This piece joins two drives in a walking robot's hip. We need 200 a year, for dry indoor use.

Datum: a point on the fore-aft roll axis; x left, y rearward, z up.
- Roll drive: its output face is at y = 47 and looks forward. It has a 30 mm pilot, six M5 on a 43 mm circle (first 30° from vertical) and a 3 mm dowel 21.5 above the axis. Leads come out of its centre. A fixed plate begins at y = 36, with a 61 mm bore round the axis.
- Yaw drive: an 80 mm can hangs below z = -46 on an upright axis at y = -11. Its rear has a 63 mm seat and six M4 on 71 mm, first 30° from fore-aft. The leads plug in there, 22 mm before and behind the axis.
- A hood stands at z = -31, with two M3 screws at (±7, -46). Inside it, stay within 27.7 mm either side of the roll axis.

Peak loads: 230 N m about x, 110 N m about y, 85 N m about z.

The two drive faces stand at right angles, and the 230 N m must go round that corner. I mill the piece from one block of 7075-T6: a 55 mm boss, 21.5 thick, on the roll output, and a 15 mm shelf over the yaw can.

Two gussets, 5.7 thick, tie shelf to boss. Near the boss they and the shelf's edge are 35 mm high, so these two strips alone give 2 x 5.7 x 35² / 6 = 2,330 mm³, or 99 MPa at 230 N m. They stand from 21.8 to 27.5 mm off the middle, and so pass between the heads of the yaw drive's screws, which are sunk 4 mm into the shelf.

The sockets lie before and behind the axis, so the opening in the shelf is long that way: 61 by 43 mm. A ring below it centres the can. The boss's pilot bore goes right through and lets the leads in.

The model, in FreeCAD:

```python
"""Hip roll bracket. Two gussets under the hood tie the yaw drive's shelf to the boss, and carry the hip pitch torque round the corner."""

import math
import FreeCAD as App
import Part
from FreeCAD import Vector

HIP_YAW_Y = -11
LEAD_IN = 0.5
MILLED_PLAY = 0.1  # clearance of a spigot that is milled
CLEAR = {2: 2.4, 2.5: 2.9, 3: 3.4, 4: 4.5, 5: 5.5, 6: 6.6}
HEAD_D = {2: 3.8, 2.5: 4.5, 3: 5.5, 4: 7, 5: 8.5, 6: 10}  # ISO 4762

# The medium size of actuator
MOUNT = (4, 6, 71)  # screw, count and bolt circle of the case, the same at both ends
OUT = (5, 6, 43)  # screw, count and bolt circle of the output
PILOT = 30  # spigot of the output
ROOM = 63  # bore for motor and board

SPIGOT = 2.5
DOWEL_D = 3
PELVIS_WALL = 48
HIP_BOSS_Y = 25.5
HIP_CHEEKS = (21.8, 27.5)
HIP_SHELF = -31
X, Y, Z = Vector(1, 0, 0), Vector(0, 1, 0), Vector(0, 0, 1)
BOTH = (1, -1)


def polar(radius, angle):
    return radius * math.cos(math.radians(angle)), radius * math.sin(math.radians(angle))


def bolt_circle(diameter, count):
    return [polar(diameter / 2, 360 * k / count) for k in range(count)]


def outline(corners):
    """A face in XY through corners (u, v) or (u, v, radius)."""
    points = [Vector(c[0], c[1], 0) for c in corners]
    turns = []
    for k, point in enumerate(points):
        into = (point - points[k - 1]).normalize()
        away = (points[(k + 1) % len(points)] - point).normalize()
        bend = math.atan2(into.cross(away).z, into.dot(away))
        radius = corners[k][2] if len(corners[k]) > 2 else 0
        reach = radius * abs(math.tan(bend / 2))
        middle = None
        if radius:
            left = Z.cross(into + away).normalize()
            middle = point + left * math.copysign(radius / math.cos(bend / 2) - radius, bend)
        turns.append((point - into * reach, middle, point + away * reach))
    edges = []
    for (a, middle, b), following in zip(turns, turns[1:] + turns[:1]):
        if middle is not None:
            edges.append(Part.Arc(a, middle, b).toShape())
        if (following[0] - b).Length > 1e-6:
            edges.append(Part.LineSegment(b, following[0]).toShape())
    return Part.Face(Part.Wire(edges))


def oblong(u0, u1, v0, v1, radius):
    return [(u, v, radius) for u, v in ((u0, v0), (u1, v0), (u1, v1), (u0, v1))]


def prism(axis, start, end, corners):
    """Corners in (y, z) or (x, y), extruded along x or z from start to end."""
    solid = outline(corners).extrude(Z * (end - start))
    turn = App.Rotation(Vector(1, 1, 1), 120) if axis == "x" else App.Rotation()
    origin = (X if axis == "x" else Z) * start
    return solid.transformed(App.Placement(origin, turn).toMatrix())


def rod(axis, start, end, diameter, at=(0, 0)):
    """A cylinder along y, placed in (x, z), or along z, placed in (x, y)."""
    if axis == "y":
        return Part.makeCylinder(diameter / 2, end - start, Vector(at[0], start, at[1]), Y)
    return Part.makeCylinder(diameter / 2, end - start, Vector(at[0], at[1], start), Z)


HIP_WELLS = [(side * 7, HIP_YAW_Y - 35) for side in BOTH]

(inner, outer), front = HIP_CHEEKS, HIP_YAW_Y - 40
boss_end = PELVIS_WALL - 1

piece = prism("x", -outer, outer, [(35, 0), (HIP_BOSS_Y, 0), (HIP_BOSS_Y, -11, 6), (4, -11, 30), (-36, HIP_SHELF), (-36, -46), (35, -46, 4)])
piece = piece.cut(prism("z", HIP_SHELF, 0, oblong(-inner, inner, front, HIP_BOSS_Y, 5.1))).removeSplitter()
piece = piece.fuse(rod("y", HIP_BOSS_Y, boss_end, 2 * outer)).removeSplitter()
piece = piece.fuse(prism("z", -46, HIP_SHELF, [(-outer, 30), (-outer, 21, 12), (-40, 3, 30), (-40, front, 39.5), (40, front, 39.5), (40, 3, 30), (outer, 21, 12), (outer, 30)])).removeSplitter()

# Output of the roll drive: pilot bore with a lead-in chamfer, dowel hole and screws
piece = piece.cut(rod("y", HIP_BOSS_Y, boss_end, PILOT))
piece = piece.cut(Part.makeCone(PILOT / 2 + LEAD_IN, PILOT / 2, LEAD_IN, Vector(0, boss_end, 0), -Y))
piece = piece.cut(rod("y", boss_end - 4.5, boss_end, DOWEL_D + 0.1, (0, OUT[2] / 2)))
for at in bolt_circle(OUT[2], OUT[1]):
    piece = piece.cut(rod("y", HIP_BOSS_Y, boss_end, CLEAR[OUT[0]], at))

# Rear of the yaw drive: spigot, opening for the plugs, holes for the screws
spigot_r = (ROOM - MILLED_PLAY) / 2
spigot = Part.makeCylinder(spigot_r, SPIGOT - 0.3, Vector(0, HIP_YAW_Y, -46), -Z)
spigot = spigot.fuse(Part.makeCone(spigot_r, spigot_r - 0.3, 0.3, Vector(0, HIP_YAW_Y, -46 - SPIGOT + 0.3), -Z))
piece = piece.fuse(spigot).removeSplitter()
reach, half = ROOM / 2 - 1, inner - 0.3
piece = piece.cut(prism("z", -46 - SPIGOT, HIP_SHELF, oblong(-half, half, HIP_YAW_Y - reach, HIP_YAW_Y + reach, half - 0.1))).removeSplitter()
case_holes = [(x, HIP_YAW_Y + y) for x, y in bolt_circle(MOUNT[2], MOUNT[1])]
for at in case_holes:
    piece = piece.cut(rod("z", -46, HIP_SHELF, CLEAR[MOUNT[0]], at))
piece = piece.cut(rod("z", -46 - SPIGOT, -46, ROOM - 2, (0, HIP_YAW_Y)))  # room for the driver's parts
for at in case_holes:
    piece = piece.cut(rod("z", HIP_SHELF - 4, HIP_SHELF, HEAD_D[4] + 0.4, at))
for at in HIP_WELLS:
    piece = piece.cut(rod("z", HIP_SHELF - 10, HIP_SHELF, 3, at))

result = piece.removeSplitter()
Part.show(result)
```
